Four of these a year couple the joints of a robot hand's fingers: each ties a pin above the knuckle to a pin below the next joint, 44 away, and pushes or pulls with up to 20 N when the finger is blocked. It turns on brass journals of 2.96 diameter and 1.15 length. With the finger straight, the inside of a plastic shell stands only about 0.4 above the line between the pins, 5 from the knuckle's pin, and must not be touched. It is in plain view, indoors.

The journals leave room for 1 mm of thickness, so this has to be a stiff sheet. Stainless 304 needs no coating on show, and a laser cuts it in seconds.

A straight strip 3.2 wide would reach 1.6 above the pin line and strike the shell. I therefore crank it: the middle line dips 1.8 at 6 mm from the knuckle's pin and runs straight from there to the other end. The offset costs 20 x 1.8 = 36 N mm of bending, or 21 MPa. As a strut 44 long it would buckle flatwise only at about 260 N.

The eyes are 5.8 across round 3 mm holes, so 1.4 mm of metal is left. The holes are reamed in a jig for a running play of 0.04, because play here shows at the fingertip, and tumbling takes off the burr.

The part in OpenSCAD (millimetres):

```openscad
// Finger strut. Cranked, to pass under the back of the proximal shell.

$fn = 96;

STEEL = 1;
STRUT_L = 44;
STRUT_W = 3.2;
STRUT_EYE = 2.9;
STRUT_BEND = 5;
JOURNAL_D = 3;

eps = 0.01;
bend_steps = 12;

line = [[0, 0], [6, -1.8], [STRUT_L, 0]];
width = STRUT_W;

function heading(a, b) = atan2(b.y - a.y, b.x - a.x);
function polar(r, angle) = r * [cos(angle), sin(angle)];

angle_in = heading(line[0], line[1]);
angle_out = heading(line[1], line[2]);
bend_centre = line[1] + polar(STRUT_BEND / cos((angle_out - angle_in) / 2),
                              (angle_in + angle_out) / 2 + 90);

// One long side of the strut, with radius r round the bend
function side(r) = [
    line[0] + polar(r - STRUT_BEND, angle_in - 90),
    for (i = [0 : bend_steps])
        bend_centre + polar(r, angle_in - 90 + (angle_out - angle_in) * i / bend_steps),
    line[2] + polar(r - STRUT_BEND, angle_out - 90)
];

function reversed(points) = [for (i = [len(points) - 1 : -1 : 0]) points[i]];

module discs(points, diameter) {
    for (p = points)
        translate(p) circle(d = diameter);
}

module strut() {
    polygon(concat(side(STRUT_BEND + width / 2),
                   reversed(side(STRUT_BEND - width / 2))));
}

module link() {
    difference() {
        linear_extrude(STEEL) {
            strut();
            discs([line[0], line[2]], 2 * STRUT_EYE);
        }
        translate([0, 0, -eps])
            linear_extrude(STEEL + 2 * eps)
                discs([line[0], line[2]], JOURNAL_D);
    }
}

link();
```
